This soft valve makes a pool cleaner move by chopping 60 to 100 l/min of water into about eight pulses a second. A cassette of 49 mm inside diameter holds it by two 2.5 mm walls, whose lower faces are at 0 and 109 mm, with holes of 30 and 32.8 mm. The lower wall has a notch, 40.3 x 3.1 mm, to keep the valve from turning. Four ports in the upper wall, outside 38.4 mm diameter, put 10 to 25 kPa of suction round the valve. Water enters from a throat, 27.4 mm in bore and 36 mm outside, that ends at -5.3 mm. It leaves by a 28 x 1.5 mm pipe pushed down to 104 mm, with a clamping ring of 32.6 mm bore and 5 mm width from 114 mm; the space ends at 122 mm. Gravel of 5 mm must pass. Chlorinated water, 40,000 a year.

The walls must bend millions of times, so this is silicone of 50 Shore A in a tear-resistant grade, pressed round one polished mandrel so that no seam lies inside the folds.

Round at both ends with a 26 mm bore, it flattens to a slit of 36 x 6 mm, which passes the gravel at rest. The girth stays near 80 mm, so the walls mostly bend. They are 2 mm thick, the folds 1.5 mm. The slit runs parallel for 18 mm, where the flow draws it shut and the outside suction opens it. Five ribs on each side keep the outlet end from being sucked into the pipe.

Suction pulls a 47 mm flange onto the lower wall as a seal. A thin lip below it bends 0.7 mm against the throat, and two ears fill the notch. The outlet is 0.4 mm a side too small for the pipe, so it swells and fills the ring.

The model, in build123d:

```python
"""Diaphragm. Z runs up toward the outlet; the lower wall's lower face, the brief's 0, is at Z = 47."""

import functools
import math
from build123d import *

PIPE_D = 28
PIPE_WALL = 1.5
PIPE_LOW = 151
INLET_WALL, OUTLET_WALL, CROSS_WALL = 47, 156, 2.5
EAR_R, EAR_W = 20, 3  # the diaphragm's ears lie in the lower wall's notch
VALVE_R, VALVE_WALL, OUTLET_R, VALVE_TOP = 13, 2, 16, 168.5
VALVE_FLANGE_R, VALVE_FLANGE = 23.5, 3  # suction draws it onto the cassette's inlet wall
VALVE_LIP = 3
VALVE_STRETCH = 0.4
FLAT_LOW, SLIT_LOW, SLIT_AT, FLAT_TOP = 56, 92, 110, 146  # a wedge, flat parallel walls that 2 kPa shut, and a long flare
SLIT_LENGTH, SLIT, SLIT_CROWN, FOLD_WALL = 36, 6, 1, 1.5  # the slit ends in round, thinned folds; its sides turn 1 degree from their middle
VALVE_RIBS, VALVE_RIB_PITCH, VALVE_RIB_TOP = 5, 4.5, 12
RING_LOW = 161
RING_WIDTH = 5


def outline(corners, plane=Plane.XZ):
    with BuildSketch(plane) as sketch:
        Polygon(*(corner[:2] for corner in corners), align=None)
        for u, v, radius in (corner for corner in corners if len(corner) > 2):
            fillet(sketch.vertices().sort_by_distance((u, v, 0))[0], radius)
    return sketch.sketch


def oval(half_length, half_width, crown):
    """Two sides that each turn by crown degrees from their middle, joined by two round folds."""
    sin, cos = math.sin(math.radians(crown)), math.cos(math.radians(crown))
    fold = half_length - sin * (half_length - half_width) / (sin + cos - 1)
    x, y = half_length - fold + fold * sin, fold * cos
    points = [(x, -y), (half_length, 0), (x, y), (0, half_width), (-x, y), (-half_length, 0), (-x, -y), (0, -half_width), (x, -y)]
    return Wire([Edge.make_three_point_arc(*points[k:k + 3]) for k in (0, 2, 4, 6)])


@functools.cache
def flat_tube(share):
    """The diaphragm's working length, out to this share of its wall: round at both ends and pinched to a slit, with about the same girth all along."""
    round_r = VALVE_R + share * VALVE_WALL
    ends = ((round_r, SLIT_LENGTH / 2 + share * FOLD_WALL), (round_r, SLIT / 2 + share * VALVE_WALL), (45, SLIT_CROWN))
    sections = []
    for z in range(FLAT_LOW, FLAT_TOP + 1, 6):
        reach = min((z - FLAT_LOW) / (SLIT_LOW - FLAT_LOW), 1, (FLAT_TOP - z) / (FLAT_TOP - SLIT_AT))
        pinch = (1 - math.cos(math.pi * reach)) / 2
        sections.append(Pos(0, 0, z) * oval(*(a + pinch * (b - a) for a, b in ends)))
    return Solid.make_loft(sections)


VALVE_LOW = INLET_WALL - VALVE_FLANGE
LIP_EDGE = (VALVE_R + 3.7, VALVE_LOW - VALVE_LIP + 0.4)
VALVE_INLET = [(VALVE_R + 2.8, VALVE_LOW - VALVE_LIP), (VALVE_R, VALVE_LOW + 0.3), (VALVE_R, FLAT_LOW)]
VALVE_OUTLET = [(VALVE_R, FLAT_TOP), (PIPE_D / 2 - PIPE_WALL, PIPE_LOW), (PIPE_D / 2 - VALVE_STRETCH, PIPE_LOW), (PIPE_D / 2 - VALVE_STRETCH, VALVE_TOP - 1.5), (PIPE_D / 2 + 0.5, VALVE_TOP)]


@functools.cache
def make_diaphragm():
    neck, bead = VALVE_R + VALVE_WALL, OUTLET_R + 2
    lip = [(neck - 0.3, VALVE_LOW), LIP_EDGE, (LIP_EDGE[0] - 0.4, VALVE_LOW - VALVE_LIP)]
    inlet = [(neck, FLAT_LOW), (neck, INLET_WALL + CROSS_WALL + 3.5), (bead - 0.5, INLET_WALL + CROSS_WALL + 2), (bead - 0.5, INLET_WALL + CROSS_WALL), (neck, INLET_WALL + CROSS_WALL - 0.2),
             (neck, INLET_WALL + 0.2), (VALVE_FLANGE_R, INLET_WALL + 0.2), (VALVE_FLANGE_R, VALVE_LOW)]
    ring = [(OUTLET_R + 1.4, VALVE_TOP - 1), (OUTLET_R + 1.4, RING_LOW + RING_WIDTH + 0.1), (OUTLET_R, RING_LOW + RING_WIDTH + 0.1), (OUTLET_R, RING_LOW - 0.1), (bead, RING_LOW - 0.1)]
    collar = [(bead, OUTLET_WALL + CROSS_WALL), (OUTLET_R, OUTLET_WALL + CROSS_WALL - 0.1), (OUTLET_R, OUTLET_WALL), (bead, OUTLET_WALL - 0.1), (bead, OUTLET_WALL - 2.2),
              (OUTLET_R, OUTLET_WALL - 3.5), (OUTLET_R, FLAT_TOP + 3), (neck, FLAT_TOP)]
    with BuildPart() as part:
        add(flat_tube(1))
        with BuildSketch(Plane.YZ.offset(-VALVE_RIB_PITCH * (VALVE_RIBS - 1) / 2 - 0.9)):  # ribs keep the outlet from being sucked into the pipe
            side = [(SLIT / 2 + 1, SLIT_AT + 2), (VALVE_RIB_TOP, SLIT_AT + 14), (VALVE_RIB_TOP, FLAT_TOP - 3)]
            Polygon(*side, *((-y, z) for y, z in reversed(side)), align=None)
        rib = extrude(amount=1.8, mode=Mode.PRIVATE)
        with Locations(*((k * VALVE_RIB_PITCH, 0, 0) for k in range(VALVE_RIBS))):
            add(rib)
        add(flat_tube(0), mode=Mode.SUBTRACT)
        for side in (1, -1):
            ear = [(neck - 1, INLET_WALL - 1), (EAR_R, INLET_WALL - 1), (EAR_R, INLET_WALL + CROSS_WALL + 1), (neck - 1, FLAT_LOW - 0.5)]
            extrude(outline([(side * x, z) for x, z in ear]), EAR_W / 2, both=True)
        revolve(outline([*VALVE_INLET, *inlet, *lip]), Axis.Z)
        revolve(outline([*VALVE_OUTLET, (OUTLET_R + 0.3, VALVE_TOP), *ring, *collar]), Axis.Z)
    return part.part


result = make_diaphragm()
```
